- Front end of a servo motor: bolts it to the machine, holds the front bearing, closes the frame. 20,000 a year.
- Datum: mounting face and shaft axis; depths run backward. Angles run counterclockwise from the right, seen from behind.
- Machine: 130 mm square face, pilot 110 h7 x 6, four M8 screws on a 145 circle at 45°.
- Bearing 62 x 16, from 3.5 to 19.5; pilot true to it within 0.025.
- Bearing cover, 102.6 across, seats at 2, with a 61.96 spigot in the front of the bearing seat; O-ring 101 x 3.5 round its 101.8 rim.
- Retainer plate behind the bearing: three M5 screws at radius 44.5 (60°, 180°, 300°), in lobes of radius 8.5. It must not turn while the cover is off.
- Frame starts at 13: bore 120.5, M6 threads at radius 66.5, 30° and every 90°. Its open side grooves need closing.
- Potted coil ends start at 26.5.
- Bearing load 1,100 N across, 470 N along; torque 23.3 N m; IP67.

Pilot and bearing seat have to run true to each other, so one piece carries both. At 20,000 a year I die-cast it in A380 and turn only the faces that mate.

The seat is 62 H6, in a boss about 4 mm thick, tied to the spigot by a 4.5 mm web and six 3 mm ribs. Three ribs carry the bosses of the M5 screws. Round the tip of each lobe of the retainer plate stand two cast lugs, 3 mm above the boss, which keep the plate on its holes.

The spigot enters the frame with 0.07 mm of play. Its O-ring groove leaves 1.2 mm for a 1.5 mm cord, a squeeze of a fifth. Behind the flange a cross-shaped plate covers the frame's grooves.

The M6 heads must not touch the machine, so they sink into counterbores 12 wide and 6.5 deep. Pockets in the back of the flange core out its thick places.

CAD program (CadQuery, mm):

```python
"""Front shield."""

import math
import cadquery as cq

STOCK = 0.5  # on cast faces that are machined
DRAFT_OUT = 1.5
DRAFT_IN = 3
LEAD = 0.5  # lead-in chamfers
FRAME_PLAY = 0.07
CLEARANCE = {2: 2.4, 2.5: 2.9, 3: 3.4, 4: 4.5, 5: 5.5, 6: 6.6}
GLAND_DEPTH = 1.2
GLAND_WIDTH = 2
FLANGE, FLANGE_CORNER, FLANGE_T = 130, 22, 12
EAR_LAND, EAR_BEVEL = 4.5, 3.5
PILOT_D, PILOT_H = 110, 6
MOUNT_PCD, MOUNT_D, MOUNT_ANGLE = 145, 9, 45
TIE_M, TIE_R, TIE_ANGLE = 6, 66.5, 30  # the screws into the frame
TIE_SINK_D, TIE_SINK = 12, 6.5
RIM_SEAL_BORE = 107.6
RIM_SEAL_DEPTH = 4.2
RECESS_D, RECESS_AT = 103, 2
WEB_T, SPIGOT_WALL, RIB_T = 4.5, 3.75, 3
FRONT_BOSS_D, CLAMP_BOSS_D = 70, 11
FRONT_SEAT_PLAY = 0.01  # the middle of H6
SEAT_LEAD = 0.4  # clears the root radius of the bearing cover's spigot
CRADLE_R0, CRADLE_R1, CRADLE_SIDE, CRADLE_L, CRADLE_H, CRADLE_RELIEF = 50.5, 55.5, 6.65, 6.5, 3, 1.5  # lugs that keep the retainer plate 0.3 loose on its holes
SAVER_R, SAVER_SLOT, SAVER_WALL, SAVER_DEPTH = 61.6, 3.2, 1.6, 6.5  # pockets that core out the flange
EAR_CORE_D, EAR_CORE_R, EAR_CORE_SPREAD = 5.5, 72, 8  # behind each ear, beside the seat of its screw
FRAME_AT = 13
FRAME_R, ARM_W = 64, 79
BEAD_H = 0.4
REGISTER_D = 120.5
FRONT_BEARING, FRONT_BEARING_AT = (30, 62, 16), 3.5  # 6206, locating
FRONT_BOSS_AT = FRONT_BEARING_AT + FRONT_BEARING[2]
CLAMP_M = 5
CLAMP_R = 44.5
CLAMP_ANGLE = 60


def lean(height, degrees):
    return height * math.tan(math.radians(degrees))


def circle_of(r, count, first=0):
    """Places on a circle, each with its x axis pointing outward."""
    return [cq.Location((0, 0, 0), (0, 0, 1), first + 360 * k / count) * cq.Location((r, 0, 0)) for k in range(count)]


def level(z):
    return cq.Workplane("XY", origin=(0, 0, z))


def half_section(points):
    """A body turned about Z, through corners (r, z)."""
    return cq.Workplane("XZ").polyline(points).close().revolve(360, (0, 0, 0), (0, 1, 0))


def sunk(outline, z, depth, floor_radius, degrees=DRAFT_IN):
    """The rooms of cast pockets, with their draft and a radius round each floor."""
    return (
        level(z).placeSketch(outline)
        .extrude(-depth, taper=degrees)
        .faces("<Z").edges().fillet(floor_radius)
    )


def ribbed(r0, r1, count, rib, bosses, boss_d, corner):
    """A sketch of the pockets between two walls, their radial ribs and the bosses."""
    return (
        cq.Sketch()
        .circle(r1)
        .circle(r0, mode="s")
        .push(circle_of(r1, count)).rect(2 * (r1 - r0) + 2, rib, mode="s").reset()
        .push(bosses).circle(boss_d / 2, mode="s").reset()
        .clean()
        .vertices().fillet(corner)
    )


TIES = circle_of(TIE_R, 4, TIE_ANGLE)
MOUNTS = circle_of(MOUNT_PCD / 2, 4, MOUNT_ANGLE)
CLAMPS = circle_of(CLAMP_R, 3, CLAMP_ANGLE)
SPIGOT_R, GLAND_R = (REGISTER_D - FRAME_PLAY) / 2, REGISTER_D / 2 - GLAND_DEPTH
SWING_R = FLANGE * 0.65  # clears the corners
FRONT_GLAND_AT = FRAME_AT + 3.5


def cross_outline():
    """The outline shared with the frame: four arms on a round, the corners free for the mounting screws."""
    return (
        cq.Sketch()
        .circle(FRAME_R + BEAD_H)
        .rect(FLANGE, ARM_W + 2 * BEAD_H)
        .rect(ARM_W + 2 * BEAD_H, FLANGE)
        .clean()
        .vertices(">X or <X or >Y or <Y").fillet(1.5)
    )


def metal_savers():
    """Pockets in the back of the flange, outside the O-ring and mostly under the frame's end"""
    return (
        cq.Sketch()
        .rect(FLANGE, ARM_W - 2 * SAVER_WALL)
        .rect(ARM_W - 2 * SAVER_WALL, FLANGE)
        .circle(SAVER_R + SAVER_SLOT)
        .clean()
        .rect(FLANGE - 2 * SAVER_WALL, FLANGE - 2 * SAVER_WALL, mode="i")
        .circle(SAVER_R, mode="s")
        .push(TIES).circle(TIE_SINK_D / 2 + SAVER_WALL, mode="s").reset()
        .clean()
        .vertices().fillet(1.2)
    )


def cradle_lugs():
    lobes = circle_of(CRADLE_R0 + CRADLE_L / 2, len(CLAMPS), CLAMP_ANGLE)
    spots = [lobe * cq.Location((0, side, 0)) for lobe in lobes for side in (CRADLE_SIDE, -CRADLE_SIDE)]
    return cq.Sketch().push(spots).rect(CRADLE_L, RIB_T).reset().vertices().fillet(1.2)


def front_shield_casting():
    web, top = RECESS_AT + WEB_T, FRONT_BOSS_AT + STOCK
    ring, joint = SPIGOT_R - SPIGOT_WALL, FRAME_AT + STOCK
    # Flange, bevelled behind its ears
    casting = (
        level(-STOCK)
        .placeSketch(cq.Sketch().rect(FLANGE, FLANGE).vertices().fillet(FLANGE_CORNER))
        .extrude(EAR_LAND + STOCK, taper=DRAFT_OUT)
        .faces(">Z").wires().toPending()
        .extrude(FLANGE_T - EAR_LAND, taper=math.degrees(math.atan2(EAR_BEVEL, FLANGE_T - EAR_LAND)))
    )
    # Plate that closes the frame's grooves
    casting = casting.union(level(-STOCK).placeSketch(cross_outline()).extrude(joint + STOCK, taper=DRAFT_OUT))
    # Pilot, bearing boss and spigot
    casting = casting.union(level(-PILOT_H - STOCK).circle(SPIGOT_R + STOCK).extrude(top + PILOT_H + STOCK))
    # Six ribs, three of them with a boss for the cover's screws
    pockets = ribbed(FRONT_BOSS_D / 2, ring, 6, RIB_T, CLAMPS, CLAMP_BOSS_D, 2)
    casting = casting.cut(sunk(pockets, top, top - web, 1, DRAFT_OUT))
    # Two lugs cradle each lobe of the retainer plate, and the ribs stand back under its tip
    slope = lean(CRADLE_RELIEF, 30)
    casting = casting.cut(half_section([
        (CRADLE_R0 - slope, top), (CRADLE_R0, top - CRADLE_RELIEF),
        (CRADLE_R1, top - CRADLE_RELIEF), (CRADLE_R1 + slope, top)]))
    casting = casting.union(level(web).placeSketch(cradle_lugs()).extrude(top + CRADLE_H - web, taper=DRAFT_OUT))
    casting = casting.cut(sunk(metal_savers(), joint, SAVER_DEPTH, 0.6, DRAFT_OUT))
    for way in (1, -1):
        cores = cq.Sketch().push(circle_of(EAR_CORE_R, 4, MOUNT_ANGLE + way * EAR_CORE_SPREAD)).circle(EAR_CORE_D / 2)
        casting = casting.cut(sunk(cores, FLANGE_T, SAVER_DEPTH, 1))
    return casting


RIM_SEAL_FLOOR, FRONT_SEAT_R = RIM_SEAL_DEPTH - PILOT_H, (FRONT_BEARING[1] + FRONT_SEAT_PLAY) / 2
FRONT_PILOT = [(PILOT_D / 2 - 0.4, -PILOT_H), (PILOT_D / 2 - 0.01, 0.4 - PILOT_H), (PILOT_D / 2 - 0.01, 0), (SWING_R, 0)]
FRONT_RECESS = [(RIM_SEAL_BORE / 2 + 0.3, -PILOT_H), (RIM_SEAL_BORE / 2, LEAD - PILOT_H), (RIM_SEAL_BORE / 2, RIM_SEAL_FLOOR), (RECESS_D / 2, RIM_SEAL_FLOOR),
                (RECESS_D / 2, RECESS_AT), (FRONT_SEAT_R + SEAT_LEAD, RECESS_AT), (FRONT_SEAT_R, RECESS_AT + SEAT_LEAD)]
CRADLE_AT = FRONT_BOSS_AT + CRADLE_H
FRONT_SEAT = [(CRADLE_R0 + LEAD, CRADLE_AT), (CRADLE_R0 + LEAD, FRONT_BOSS_AT), (FRONT_SEAT_R + LEAD, FRONT_BOSS_AT), (FRONT_SEAT_R, FRONT_BOSS_AT - LEAD), FRONT_RECESS[-1]]
FRONT_SPIGOT = [(CRADLE_R1 - LEAD, CRADLE_AT), (CRADLE_R1 - LEAD, FRONT_BOSS_AT), (SPIGOT_R - LEAD, FRONT_BOSS_AT), (SPIGOT_R, FRONT_BOSS_AT - 2 * LEAD), (SPIGOT_R, FRAME_AT), (SWING_R, FRAME_AT)]

shield = front_shield_casting().intersect(
    half_section(FRONT_PILOT[::-1] + FRONT_RECESS[:-1] + FRONT_SEAT[::-1] + FRONT_SPIGOT)
)
# O-ring groove
shield = shield.cut(level(FRONT_GLAND_AT).circle(SPIGOT_R + 1).circle(GLAND_R).extrude(GLAND_WIDTH / 2, both=True))
shield = (
    shield
    .cut(level(0).pushPoints(TIES).circle(TIE_SINK_D / 2).extrude(TIE_SINK))
    .pushPoints(TIES).circle(CLEARANCE[TIE_M] / 2).cutThruAll()
    .pushPoints(MOUNTS).circle(MOUNT_D / 2).cutThruAll()
    .pushPoints(CLAMPS).circle(CLEARANCE[CLAMP_M] / 2).cutThruAll()
)

result = shield
```
